A toy robot's leg ends in a plastic fork, and the fork turns on a steel beam at the ankle. The part wanted is what they turn on.

Datum is the fork's inner face. Going outward: the fork takes the first 7.4 mm, with 3.2 mm bores and a 2 mm beam in its middle, also bored 3.2 mm. Then comes a bought set collar, 5 mm long with a 3.1 mm bore and an M3 set screw. The joint needs about 0.2 mm of end play. On the inner side there is about 11 mm of free room to the foot's side wall, but the foot is fitted only after this part, so nothing is in the way while it's pushed in.

The part is pushed in from the inner side by a pupil. The joint rocks ±10.5° and carries up to 4.5 N. Four go into each robot, which makes 20,000 a year.

This is a rivet that never gets riveted: a head on one side and the collar on the other. Cold heading forms it from wire in one blow with no waste, which suits 20,000 a year. The steel is C10C, zinc plated.

The shank is 3 mm, to run in the 3.2 mm bores and slide into the collar. In double shear 4.5 N gives 0.3 MPa, so the collar sets the size, not the load. Its length is 7.4 + 0.2 + 5 = 12.6 mm: fork, end play and collar, so the end finishes flush.

The head is flat, 6 mm across and 1 mm high. That covers the bore with 1.4 mm all round and needs little of the room inside. Its outer edge is rounded. A 0.5 mm chamfer at the tip leads the pin through fork, beam and collar, which a pupil can't line up exactly.

The model, in build123d:

```python
"""Ankle pin. z = 0 is the underside of the head, which bears on the fork's inner face; the shank points to -z, which is outward."""

from build123d import *

END_PLAY = 0.1
FORK_T = 7.4
COLLAR_L = 5
PIN_D = 3
PIN_HEAD_D = 6
PIN_HEAD_H = 1
PIN_HEAD_R = 0.7
PIN_LEAD = 0.5
PIN_L = FORK_T + 2 * END_PLAY + COLLAR_L

with BuildPart() as pin:
    with BuildSketch(Plane.XZ) as half:
        Polygon((0, -PIN_L), (PIN_D / 2 - PIN_LEAD, -PIN_L), (PIN_D / 2, PIN_LEAD - PIN_L), (PIN_D / 2, 0), (PIN_HEAD_D / 2, 0),
                (PIN_HEAD_D / 2, PIN_HEAD_H), (0, PIN_HEAD_H), align=None)
        fillet(half.vertices().group_by(Axis.X)[-1].sort_by(Axis.Y)[-1], PIN_HEAD_R)
    revolve(axis=Axis.Z)

result = pin.part
```
